This wheel drives and guides one end of a pool robot's rubber track; all four per robot, 80,000 a year, should be alike. Distances run outward from the face of a plain bush, 16 mm bore, 12 mm long, flange 24 mm, which carries the wheel in water and grit. The axle is an 8 mm stainless hexagon ending at +23 mm, tapped M4 for a 20 mm washer; a roller's flange lies at -13.5 mm.

The track spans -2 to +35 mm. Its inner teeth are 3.4 mm high and 5.6 mm wide at the root, at a running pitch of 8.78 mm, 29 to a turn. At one wheel a 17-tooth idler, module 2.5 and 20 degrees, also drives from +0.8 to +13.8 mm at 57.5 mm centres, with up to 7.7 N m at the wheel. A cap is held by three 2.9 mm screws on a 22 mm radius, seating at +32.8 mm.

The idler's centre distance fixes 29 teeth of module 2.5, and the track also asks for 29 to a turn. One set of involute teeth can therefore do both jobs: the track lies on their 77.5 mm tips and its own teeth drop into the gaps. At 7.7 N m the idler pushes with 7.7/0.03625 = 212 N, about 19 MPa at the tooth root over 13 mm of face. Moulded acetal takes that and runs well wet.

A thin flange, 81 mm across, keeps the track from walking inward; the cap guards the other side.

The hub's stem is 15.7 mm where it enters the bush, because the bush swells in water. A 24 mm face bears on the bush's flange with 0.8 mm of play. A 3 mm web with six ribs joins hub and rim, so no section is thick.

The hexagon runs 36 mm through the hub. Moulding draft would leave the axle bearing on a short length, so it is cored undersize and broached straight to 8.1 mm.

The model, in FreeCAD:

```python
"""Wheel. Its teeth carry the track over its whole width, and on the left rear wheel they also mesh with the idler. All four are alike.
Its axis is z, which runs outward from the robot's middle; the face of the bush lies at z = 161."""

import math
import FreeCAD as App
import Part
from FreeCAD import Vector

FRAME_WALL = 3.0  # the web
DRAFT = 0.6
SMALL_PILOT = 2.3
SMALL_BOSS = 6.4
LEAD = 0.8  # lead-in chamfers
MODULE = 2.5
WHEEL_TEETH = 29
BACKLASH = 0.3
AXLE_BORE = 8.1
AXLE_HALF = 184
WHEEL_BUSH = (16, 18, 12, 24, 1)
THRUST_X, END_FLOAT = 161, 0.8  # the face of the bush's flange; the wheel floats that far each way
GEAR_X = THRUST_X + END_FLOAT
HUB_X, FLANGE_X, FLANGE_R, RIM_X, RIM_BORE = 148, (157, 158.7), 40.5, 196.3, 62.4  # wheel: end of the hub, inner flange, outer face
CAP_X = RIM_X + 0.5
CAP_SCREW_R = 22
CAP_SINK = 3


def outline(points, z):
    """A closed polygon through corners (x, y) at height z."""
    corners = [Vector(x, y, z) for x, y in points]
    return Part.makePolygon(corners + corners[:1])


def rect(u0, u1, v0, v1):
    return [(u0, v0), (u1, v0), (u1, v1), (u0, v1)]


def pattern(points, count):
    """Corners repeated round the origin."""
    turns = [2 * math.pi * k / count for k in range(count)]
    return [(x * math.cos(t) - y * math.sin(t), x * math.sin(t) + y * math.cos(t)) for t in turns for x, y in points]


def hexagon(af):
    return pattern([(af / math.sqrt(3), 0)], 6)


def taper(length, draft=DRAFT):
    return abs(length) * math.tan(math.radians(draft))


def rod(at, a, b, d, draft):
    """A round boss or hole of diameter d at a, which narrows toward b by the draft."""
    return Part.makeCone(d / 2, d / 2 - taper(b - a, draft), abs(b - a), Vector(at[0], at[1], a), Vector(0, 0, b - a))


def turned(profile):
    """A profile (radius, place along the axis) revolved."""
    corners = [Vector(0, -r, z) for r, z in profile]
    return Part.Face(Part.makePolygon(corners + corners[:1])).revolve(Vector(0, 0, 0), Vector(0, 0, 1), 360)


def gear(teeth, z0, z1):
    """Involute teeth, a tooth on +x, full at z1 and drafted toward z0."""
    pitch = MODULE * teeth / 2
    base, tip, root = pitch * math.cos(math.radians(20)), pitch + MODULE, pitch - 1.25 * MODULE

    def roll(r):
        return math.sqrt(max(r / base, 1) ** 2 - 1) - math.acos(min(base / r, 1))

    def profile(z, thin):
        def half(r):
            return (math.pi * MODULE / 4 - BACKLASH / 4 - thin) / pitch + roll(pitch) - roll(r)

        def at(r, angle):
            if r in (tip, root):
                r -= thin
            return Vector(r * math.cos(angle), r * math.sin(angle), z)

        edges, step = [], 2 * math.pi / teeth
        for k in range(teeth):
            a = k * step
            up, down = [[at(r, a + s * half(r)) for r in (base, (pitch + tip) / 2 - 0.4, tip)] for s in (-1, 1)]
            foot = at(root, a - half(base) - 0.012)
            heel = at(root, a + half(base) + 0.012)
            following = at(root, a + step - half(base) - 0.012)
            edges += [
                Part.LineSegment(foot, up[0]).toShape(),
                Part.Arc(up[0], up[1], up[2]).toShape(),
                Part.LineSegment(up[2], down[2]).toShape(),
                Part.Arc(down[2], down[1], down[0]).toShape(),
                Part.LineSegment(down[0], heel).toShape(),
                Part.LineSegment(heel, following).toShape(),
            ]
        return Part.Wire(edges)

    return Part.makeLoft([profile(z0, taper(z1 - z0)), profile(z1, 0)], True, True)


def hex_lead(mouth, way):
    wide = AXLE_BORE + 2 * taper(LEAD, 30)
    return Part.makeLoft([outline(hexagon(AXLE_BORE), mouth + way * LEAD), outline(hexagon(wide), mouth)], True, True)


def journal(bush, end):
    """The profile of a stem that runs in that bush, from its end up to the thrust face."""
    r = bush[0] / 2 - 0.15  # the bush swells in water
    tip = r - taper(GEAR_X - end - LEAD)
    return [(0, end), (tip - 0.5, end), (tip, end + LEAD), (r, GEAR_X)]


CAP_SCREWS = pattern([(CAP_SCREW_R, 0)], 3)
WEB_X = GEAR_X + 0.5

thrust, back = WHEEL_BUSH[3] / 2, WEB_X + FRAME_WALL

flange = Part.makeCylinder(FLANGE_R, FLANGE_X[1] - FLANGE_X[0], Vector(0, 0, FLANGE_X[0]))
flange = flange.makeFillet(0.8, [e for e in flange.Edges if e.CenterOfMass.z > FLANGE_X[1] - 0.1])
wheel = gear(WHEEL_TEETH, RIM_X, FLANGE_X[1]).fuse(flange).removeSplitter()
wheel = wheel.cut([rod((0, 0), RIM_X, back, RIM_BORE, 2), rod((0, 0), FLANGE_X[0], WEB_X, RIM_BORE - 2, 1)])

hub = turned(journal(WHEEL_BUSH, HUB_X) + [(thrust, GEAR_X), (thrust, back), (7.6, back), (7.3, AXLE_HALF), (0, AXLE_HALF)])
wheel = wheel.fuse(hub).removeSplitter()

rib_end = AXLE_HALF - 2
inset = taper(rib_end - (back - 1))
rib = Part.makeLoft([
    outline(rect(7, RIM_BORE / 2 + 0.3, -1.1, 1.1), back - 1),
    outline(rect(7 + inset, RIM_BORE / 2 + 0.3 - inset, -1.1 + inset, 1.1 - inset), rib_end),
], True, True)
wheel = wheel.multiFuse([rib.rotated(Vector(0, 0, 0), Vector(0, 0, 1), 60 * k) for k in range(6)]).removeSplitter()

wheel = wheel.multiFuse([rod(at, CAP_X - CAP_SINK, back - 1, SMALL_BOSS + 0.2, -DRAFT) for at in CAP_SCREWS]).removeSplitter()
wheel = wheel.cut([rod(at, CAP_X - CAP_SINK, AXLE_HALF, SMALL_PILOT + 0.1, DRAFT) for at in CAP_SCREWS]
                  + [rod(at, WEB_X, AXLE_HALF, 3.6, DRAFT) for at in CAP_SCREWS])

bore = Part.Face(outline(hexagon(AXLE_BORE), HUB_X)).extrude(Vector(0, 0, AXLE_HALF - HUB_X))  # straight, so that the axle bears all along it
wheel = wheel.cut([bore, hex_lead(HUB_X, 1)])

result = wheel.removeSplitter()
Part.show(result)
```
